Design the lower half of a folding propeller's centre. It bolts to a motor with two M3 cap screws, 6 mm either side of the axis, and must centre on a shaft head 6.5 mm in diameter and 1.5 mm high. Two blades pivot 19 mm either side of the axis, each swinging 100 degrees both ways. A blade's eye is 16 mm across and 4.8 mm thick and lies between two 0.5 mm washers, with 0.2 mm of play. It turns on a steel sleeve 5.98 mm outside, clamped by an M3 screw from above. A separate flat strap closes the top and shares the load. Each blade pulls outward with 710 N at 5,600 rpm, half of it on this part, and a 10 x 1.5 mm O-ring under the lower washer should give it light friction. The yearly need is 6,000.

The blades pull against each other, so the part is a straight tie between two pivots, milled from 6061 bar to keep it strong and in balance.

A 5.5 mm plate carries the blades. In the middle a block, 21 mm long, rises to 11.5 mm and holds the strap 6 mm above the plate: 4.8 for the eye, 1 for the washers and 0.2 of play. The block leaves 0.5 mm to each eye, and narrows to 12 mm at its ends so that the blades can swing.

Each sleeve sits in a 6 mm seat, 1.5 mm deep. Allowing for its 0.3 mm chamfer, 355 N over 6 x 1.2 mm is 49 MPa. Below the seat, 4 mm of M3 thread takes the clamping screw. A groove 1 mm deep holds the O-ring slightly proud. The motor screws sit down 6 mm bores, and a 6.6 mm recess underneath finds the shaft head.

The model, in CadQuery:

```python
"""Hub."""

import cadquery as cq

M3_CLEAR = 3.4
SHAFT_HEAD_D = 6.5
PIVOT_X, HUB_SCREW_X = 19, 6
HUB_END_R, HUB_WAIST, HUB_MIDDLE_R, HUB_BLEND = 8, 12, 9, 4
HUB_PLATE, HUB_BLOCK, HUB_ACCESS_D, HUB_SCREW_SEAT, HUB_PILOT_DEEP = 5.5, 21, 6, 4, 2
WASHER_T = 0.5
ROOT_T = 4.8
ROOT_PLAY = 0.2
PIVOT_D = 6
PIVOT_IN_HUB = 1.5
BLADE_RING_BORE, BLADE_RING, RING_GROOVE_W, RING_GROOVE_DEEP = 10, 1.5, 2, 1  # an O-ring under the lower washer gives the blade its friction
HUB_H = HUB_PLATE + ROOT_T + 2 * WASHER_T + ROOT_PLAY

plate_top = cq.Workplane("XY", origin=(0, 0, HUB_PLATE))
hub_top = cq.Workplane("XY", origin=(0, 0, HUB_H))

hub = (
    cq.Workplane("XY")
    .rect(2 * PIVOT_X, HUB_WAIST)
    .extrude(HUB_H)
    .union(cq.Workplane("XY").circle(HUB_MIDDLE_R).extrude(HUB_H))
    .union(cq.Workplane("XY").rarray(2 * PIVOT_X, 1, 2, 1).circle(HUB_END_R).extrude(HUB_H))
    .edges("|Z")
    .filter(lambda e: abs(abs(e.Center().y) - HUB_WAIST / 2) < 0.01)
    .fillet(HUB_BLEND)
)

hub = hub.cut(plate_top.rarray(HUB_BLOCK + 20, 1, 2, 1).rect(20, 20).extrude(HUB_H))

hub = (
    hub.copyWorkplane(hub_top)
    .rarray(2 * HUB_SCREW_X, 1, 2, 1)
    .cboreHole(M3_CLEAR, HUB_ACCESS_D, HUB_H - HUB_SCREW_SEAT)
    .copyWorkplane(plate_top)
    .rarray(2 * PIVOT_X, 1, 2, 1)
    .cboreHole(3, PIVOT_D, PIVOT_IN_HUB)
)

ring_grooves = (
    cq.Workplane("XY", origin=(0, 0, HUB_PLATE))
    .rarray(2 * PIVOT_X, 1, 2, 1)
    .circle((BLADE_RING_BORE + BLADE_RING + RING_GROOVE_W) / 2)
    .circle((BLADE_RING_BORE + BLADE_RING - RING_GROOVE_W) / 2)
    .extrude(-RING_GROOVE_DEEP)
)
pilot = cq.Workplane("XY").circle(SHAFT_HEAD_D / 2 + 0.05).extrude(HUB_PILOT_DEEP)

result = hub.cut(ring_grooves).cut(pilot)
```
